We need the corner of the low chassis band that carries a safety scanner, 40 a year. Datum: the foot of the corner where side and end planes would meet; x runs inward across the vehicle, y inward along it, z up. Seen from outside the end, the side lies on the right.

It joins a girder face at x 615 (from y 40), a fork tube at y 738 to 988 and up to z 100, and the next band plate at y 863. A side beam sits on it at z 275. A caster plate joins the side's inner face at y 155 to 605, z 255 to 275, and pushes up with 12.5 kN at y 315.

The scanner bracket needs an upright 45° face through x 70, y 70, with M8 threads at ±22, z 203, and a 25 mm cable way at z 131. Light windows, 340 x 38, centre on x 370 and y 365 at z 43, with M3 threads at ±178 inside. A button cable passes at x 417, z 205, also through 25 mm.

One folded plate can join all these neighbours without a weld at the exposed corner. I use 8 mm S235, 275 high, laser-cut with its openings and bent three times: 90° for an 80 mm return along the girder, then twice 45° for the scanner's face. The inside radius is 10.

The caster load sets the strength. Treated as a cantilever from the fork tube, the side sees 12.5 kN x 423 mm = 5.3 kN m. That is 52 MPa on the full 275 x 8 section just before the tube's notch, but 130 MPa on the 175 x 8 that the notch leaves above the tube, if the weld to the tube's side takes none of it. S235 yields at 235 MPa, so it holds. The notch follows the tube's rounded corner, so the weld can run round it.

Eight millimetres also gives the M8 bracket threads a full diameter of engagement. The M3 light threads stop 5 deep, so the outside stays closed. The bevel has about 183 mm of flat between its bends, which leaves the bracket a true face.

The part in FreeCAD (millimetres):

```python
"""Scanner corner. Here x runs outward, so the brief's x values are negative."""

import math

import FreeCAD as App
import Part
from FreeCAD import Vector

BEAM_Z = 320
FLOOR_GAP = 45
BAND_X, BAND_Y, BAND_BEVEL = 1287, 1645, 140  # the low red band
LIGHT_L, LIGHT_H, LIGHT_Z, LIGHT_X, LIGHT_Y = 340, 38, 88, 917, 1280
LIGHT_SCREWS = 178
LIGHT_THREAD = 5
FITTING_Z = 250
END_BUTTON_X = 870
SCANNER_WAY, SCANNER_BOLTS = 24, (22, 48)  # below and above the scanner's top
SCANNER_TOP = 200
POCKET_Y, FORK_TUBE = 782, (250, 100, 6)
GIRDER_X = 622
GIRDER = (100, 200, 10)
BAND_T, BAND_R, BAND_RETURN = 8, 10, 80
BAY_IN = GIRDER_X + GIRDER[0] / 2
WAY_D = 25
THREAD_PITCH = {3: 0.5, 4: 0.7, 5: 0.8, 6: 1, 8: 1.25, 10: 1.5, 12: 1.75, 14: 2, 16: 2}
RIGHT = Vector(1, 0, 0)
BACK = Vector(0, 1, 0)
FRONT = Vector(0, -1, 0)
UP = Vector(0, 0, 1)


def rounds(d, length, starts, along=UP):
    """Cylinders that run from their starts along one direction."""
    return [Part.makeCylinder(d / 2, length, start, along) for start in starts]


def blind_taps(d, depth, starts, along):
    """Blind threads, each with its core hole two pitches deeper, and the drill's point."""
    core, floor = d - THREAD_PITCH[d], depth + 2 * THREAD_PITCH[d]
    points = [Part.makeCone(core / 2, 0, 0.3 * core, start + along * floor, along) for start in starts]
    return rounds(d, depth, starts, along) + rounds(core, floor, starts, along) + points


def rounded_line(points, r):
    """The edges of a line of points with its corners rounded."""
    edges, start = [], points[0]
    for a, b, c in zip(points, points[1:], points[2:]):
        u, v = (a - b).normalize(), (c - b).normalize()
        half = u.getAngle(v) / 2
        first, last = b + u * (r / math.tan(half)), b + v * (r / math.tan(half))
        middle = b + (u + v).normalize() * (r / math.sin(half) - r)
        edges.append(Part.LineSegment(start, first).toShape())
        edges.append(Part.Arc(first, middle, last).toShape())
        start = last
    edges.append(Part.LineSegment(start, points[-1]).toShape())
    return edges


def folded(points, t, r):
    """The section of a sheet that lies left of a line of points, bent to the left with the inside radius r."""
    points = [Vector(x, y, 0) for x, y in points]
    ways = [(b - a).normalize() for a, b in zip(points, points[1:])]
    lefts = [UP.cross(w) for w in ways]
    other = [p + (a + b) * (t / (1 + a.dot(b))) for p, a, b in zip(points, lefts[:1] + lefts, lefts + lefts[-1:])]
    edges = rounded_line(points, r + t)
    edges.append(Part.LineSegment(points[-1], other[-1]).toShape())
    edges += rounded_line(other[::-1], r)
    edges.append(Part.LineSegment(other[0], points[0]).toShape())
    return Part.Face(Part.Wire(edges))


def rounded_block(length, width, height, r, place):
    """A block on the middle of its base, with its upright edges rounded, then placed."""
    block = Part.makeBox(length, width, height, Vector(-length / 2, -width / 2, 0))
    upright = [e for e in block.Edges if e.BoundBox.ZLength > height / 2]
    return block.makeFillet(r, upright).transformed(place.toMatrix())


def light_slot(start, along, out):
    """A light strip's window in the band and its two screw holes; start lies on the band's inner face and out looks out."""
    place = App.Placement(start, App.Rotation(along, UP, out))
    window = rounded_block(LIGHT_L, LIGHT_H, BAND_T, 4, place)
    return [window] + blind_taps(3, LIGHT_THREAD, [start + along * (s * LIGHT_SCREWS) for s in (-1, 1)], out)


def pocket_notch(y):
    """The notch of the band for a fork tube; the band's lower edge is z = 0."""
    place = App.Placement(Vector(-2 * BAND_T, y, 0), App.Rotation(BACK, UP, RIGHT))
    return rounded_block(FORK_TUBE[0], 2 * FORK_TUBE[1], 4 * BAND_T, 2 * FORK_TUBE[2], place)


def make_scanner_corner():
    """A front corner of the low band. Origin: the foot of its outer corner."""
    inner, z = BAY_IN - BAND_X, LIGHT_Z - FLOOR_GAP
    corner = [(-BAND_BEVEL, 0), (0, BAND_BEVEL)]
    section = folded([(inner, BAND_RETURN), (inner, 0), *corner, (0, BAND_Y - POCKET_Y)], BAND_T, BAND_R)
    plate = section.extrude(UP * (BEAM_Z - FLOOR_GAP))

    cuts = [pocket_notch(BAND_Y - POCKET_Y)]
    cuts += light_slot(Vector(LIGHT_X - BAND_X, BAND_T, z), RIGHT, FRONT)
    cuts += light_slot(Vector(-BAND_T, BAND_Y - LIGHT_Y, z), BACK, RIGHT)
    cuts += rounds(WAY_D, BAND_T, [Vector(END_BUTTON_X - BAND_X, 0, FITTING_Z - FLOOR_GAP)], BACK)  # cable way

    face = App.Placement(
        Vector(-BAND_BEVEL / 2, BAND_BEVEL / 2, SCANNER_TOP - FLOOR_GAP),
        App.Rotation(Vector(1, 1, 0), UP, Vector(1, -1, 0)),
    )
    inward = Vector(-1, 1, 0)
    cuts += rounds(8, BAND_T, [face.multVec(Vector(s * SCANNER_BOLTS[0], SCANNER_BOLTS[1], 0)) for s in (-1, 1)], inward)
    cuts += rounds(WAY_D, BAND_T, [face.multVec(Vector(0, -SCANNER_WAY, 0))], inward)

    for tool in cuts:
        plate = plate.cut(tool)
    return plate


result = make_scanner_corner()
Part.show(result)
```
